Two long beams carry the rails of a floor track for welding robots; the need is 100 beams a year. Sizes are from the middle of the length and from the beam's underside. Feet support it at 620 and 1,860 mm to either side. End plates close it at 1,980 mm each way. The rail runs above it, 100 mm inside its outer face, and puts up to 15 kN on one span between feet, where it should sag less than 0.1 mm. On the inner face, cross members join at 240 and 1,920 mm to either side, 62.5 mm up. On one of the two beams, cable clamps with M5 studs 6 mm long sit on that face at 420, 760 and 1,200 mm to either side, 210 mm up. The feet are 25 mm thick, and a 25 mm plate lies on the beam, under the rail. The plate's top may be at most 300 mm above the floor, so the beam's own top may be at most 250 mm up.

Stiffness sets the section, since the rail copies every sag. A 150 × 250 mm hollow section with 8 mm walls has a second moment of about 50 million mm⁴. With 15 kN in the middle of a 1,240 mm span it bends 0.06 mm, taken as simply supported. A 150 mm square tube of the same wall would bend about 0.2 mm, too much.

It is stock S235 section, sawn to 3,960 mm so that it fits between the end plates. The 8 mm wall takes the 6 mm studs directly, so the six clamp holes are simply tapped M5 through it in a jig. They lie evenly about the middle, so the same beam, turned about, serves the other side of the track.

The part in build123d (millimetres):

```python
"""Bed beam."""

import math
from typing import NamedTuple
from build123d import *

TAP_DRILL = {3: 2.5, 4: 3.3, 5: 4.2, 6: 5, 8: 6.8, 10: 8.5, 12: 10.2, 16: 14, 20: 17.5}


class Holes(NamedTuple):
    """Like holes, drilled into a face against its normal."""

    face: Plane
    spots: list
    d: float
    depth: float
    thread: float = 0  # tapped so deep
    blind: bool = False
    sink_d: float = 0  # counterbore; a countersink if it has no depth
    sink: float = 0
    fine: float = 0  # pitch, if not coarse

    @property
    def tap_drill(self):
        return self.d - self.fine if self.fine else TAP_DRILL[self.d]

    def tools(self):
        r = (self.tap_drill if self.thread and self.blind else self.d) / 2
        side = [(self.d / 2, 0)]
        if self.sink_d:
            side = [(self.sink_d / 2, 0), *([(self.sink_d / 2, -self.sink), (self.d / 2, -self.sink)] if self.sink else [(self.d / 2, (self.d - self.sink_d) / 2)])]
        if self.thread and self.blind:
            side += [(self.d / 2, -self.thread), (r, -self.thread)]
        point = r / math.tan(math.radians(59)) if self.blind else 0
        one = spun([(0, 0), *side, (r, -self.depth), (0, -self.depth - point)])
        return [one.moved(self.face.location * Pos(*spot)) for spot in self.spots]


def machine(*features):
    """Cuts holes from the part that is being built."""
    if features:
        add([tool for feature in features for tool in feature.tools()], mode=Mode.SUBTRACT)


def side(y, way=-1):
    """An upright face that looks at the viewer (axes x, z), or away (axes x, -z)."""
    return Plane((0, y, 0), (1, 0, 0), (0, way, 0))


def end(x, way=1):
    """An upright face that looks forward (axes y, z), or back (axes -y, z)."""
    return Plane((x, 0, 0), (0, way, 0), (way, 0, 0))


def spun(profile):
    """The solid that a profile of (r, z) corners gives when turned about Z."""
    with BuildPart() as turned:
        revolve(outline(profile, Plane.XZ), Axis.Z)
    return turned.solid()


def outline(corners, plane=Plane.XY):
    """A sketch through corners (u, v) or (u, v, radius)."""
    if sum(a[0] * b[1] - a[1] * b[0] for a, b in zip(corners, [*corners[1:], corners[0]])) < 0:
        corners = corners[::-1]
    with BuildSketch(plane) as drawn:
        Polygon(*[c[:2] for c in corners], align=None)
        for u, v, *radius in corners:
            if radius and radius[0]:
                fillet(drawn.vertices().sort_by_distance((u, v, 0))[0], radius[0])
    return drawn.sketch


BED_L = 3980
BED_BEAM, BED_WALL, END_T = (150, 250), 8, 10
BED_POST_Y = (420, 760, 1200)
BED_POSTS = Holes(end(-BED_BEAM[0] / 2, -1), [(way * y, 85) for way in (1, -1) for y in BED_POST_Y], 5, BED_WALL, BED_WALL)
FRONT = side(0)  # side outlines are drawn here; heights on it run toward the viewer


def box_tube(w, h, wall, length, *cuts):
    """A hollow section along Y, about its middle."""
    with BuildPart() as tube:
        with BuildSketch(FRONT):
            RectangleRounded(w, h, 2 * wall)
            RectangleRounded(w - 2 * wall, h - 2 * wall, wall, mode=Mode.SUBTRACT)
        extrude(amount=length / 2, both=True)
        machine(*cuts)
    return tube.part


result = box_tube(*BED_BEAM, BED_WALL, BED_L - 2 * END_T, BED_POSTS)
```
